- Sits under the heads of the two upper screws that hold a sensor head to its bracket.
- Rests on a flat aluminium lug, 32 mm wide and 3 mm thick. Datum: the lug's top edge.
- Screws: two M3, 22 mm apart, 4 mm below the top edge. Heads are Ø5.5.
- Around each screw the lug has a Ø5 hole, filled by a pressed-in spacer that ends 0.5 mm below the surface.
- The rim of the head's shell begins 8 mm below the top edge.
- At a 20 g launch each screw pulls with about 240 N, on top of its tightening.
- Vacuum. 3 a year.

Without this piece, a Ø5.5 screw head over a Ø5 hole would bear on a ring only 0.25 mm wide and sink into the aluminium. The block bridges both holes and passes the force to the lug around them.

One bar for both screws is easier to hold in place than two loose washers, and it cannot spin. It is as wide as the lug, 32 mm, and 7.8 mm high, which leaves 0.2 mm to the shell's rim. A thickness of 3.5 mm keeps it stiff across the holes. Both holes are Ø3.4, a normal clearance for M3.

It is milled from C360 brass, which cuts cleanly, and then plated with gold over nickel, because bare brass gives off zinc in a warm vacuum. The whole block weighs about 7 g.

The part in FreeCAD (millimetres):

```python
"""Terminal block. Spreads the load of the upper screws. The origin is on the sensor head's axis, 46.5 mm below the lug's top edge; y points up to that edge, and z = 0 lies on the lug."""

import FreeCAD as App
import Part
from FreeCAD import Vector

CLEAR = {2: 2.4, 2.5: 2.9, 3: 3.4, 4: 4.5}
RIM_TOP_FLAT = 38.5
HEAD_LUG_HALF, HEAD_LUG_TOP, HEAD_LUG_CORNER = 16, 46.5, 3
MOUNT_UPPER = [(-11, 42.5), (11, 42.5)]
BLOCK_T = 3.5


def holes(shape, points, d, start, end):
    """Holes along z, from start to end."""
    tools = [Part.makeCylinder(d / 2, end - start, Vector(x, y, start)) for x, y in points]
    return shape.cut(tools)


low = RIM_TOP_FLAT + 0.2
block = Part.makeBox(2 * HEAD_LUG_HALF, HEAD_LUG_TOP - low, BLOCK_T, Vector(-HEAD_LUG_HALF, low, 0))
upright = [e for e in block.Edges if e.BoundBox.ZLength > BLOCK_T / 2]
block = block.makeFillet(HEAD_LUG_CORNER / 2, upright)
block = holes(block, MOUNT_UPPER, CLEAR[3], 0, BLOCK_T)

result = block
Part.show(result)
```
